An 11 kg battery in a steel case slides into a robot from the rear. This part closes the bay from below and is the surface on which the pack slides. 300 a year, each pack drawn out a few times in its life.

Datum: robot centre, y rearward, heights from the floor.
- Pack 222 mm wide and 296 mm long, from y = 57 to 353 when home, underside at 52.2 mm.
- The frame above has its underside at the same 52.2 mm, with M5 threads at x = ±127, y = 115 and 190.
- A motor cover on the same face ends at y = 73.
- Rear casters swivel about x = ±183, y = 275. Their wheels sweep a radius of 68 mm, at this part's height.
- At least 20 mm must stay free below.
- A steel end plate with a bumper backing, 1.5 kg together, is screwed to the pack's rear and comes out with it.
- While being drawn out, the pack may rest its whole weight, and theirs, on the rear edge.

A painted floor would be scraped bare by the steel pack, so this one is 5052 aluminium, anodised, laser cut flat from 4.76 mm sheet. Its top face lies against the frame's underside, which puts it exactly at the pack's height without a step.

The casters set the outline. Their wheels come in to x = 115, so behind the frame's screws the hatch narrows from 288 to 216 mm and keeps 7 mm clear. The pack is a little wider than this tongue and overhangs it by 3 mm a side.

The tongue ends at y = 280, well behind the pack's middle at 205, so the pack lies steady when home. On the way out pack, end plate and backing, 12.5 kg or 123 N, may press on the edge, 90 mm behind the last screws: 11.0 N·m, or 13.5 MPa over 216 mm of width. The front edge starts at 76, 3 mm from the motor cover.

The part in FreeCAD (millimetres):

```python
"""Battery hatch. The floor of the battery's bay: the pack slides on it to its plug and back.
z = 0 is its underside, 47.5 above the floor."""

import FreeCAD as App
import Part
from FreeCAD import Vector

PLATE = 4.76
CLEAR = {3: 3.4, 4: 4.5, 5: 5.5, 6: 6.6, 8: 9}
SIDES = (1, -1)  # right, then left; rear, then front


def both(points):
    """The points on the right, then their mirror images on the left."""
    return [(side * x, y) for side in SIDES for x, y in points]


ARCH_Y = 205
GUARD_EDGE = 73
BATTERY_HATCH_SCREWS = both([(127, 115), (127, 190)])


def holes(points, d):
    """Round holes through the plate."""
    return [Part.makeCylinder(d / 2, PLATE + 2, Vector(x, y, -1)) for x, y in points]


def outline(points, r):
    """A polygon with round corners, as thick as the plate."""
    corners = [Vector(x, y, 0) for x, y in points]
    face = Part.Face(Part.makePolygon(corners + corners[:1]))
    solid = face.extrude(Vector(0, 0, PLATE))
    upright = [e for e in solid.Edges if e.BoundBox.ZLength > PLATE / 2]
    return solid.makeFillet(r, upright)


def mirrored(half):
    """The corners of a whole outline from those of its right half."""
    return half + [(-x, y) for x, y in reversed(half)]


part = outline(mirrored([(144, GUARD_EDGE + 3), (144, ARCH_Y), (108, 228), (108, 280)]), 6)
part = part.cut(holes(BATTERY_HATCH_SCREWS, CLEAR[5]))

result = part
Part.show(result)
```
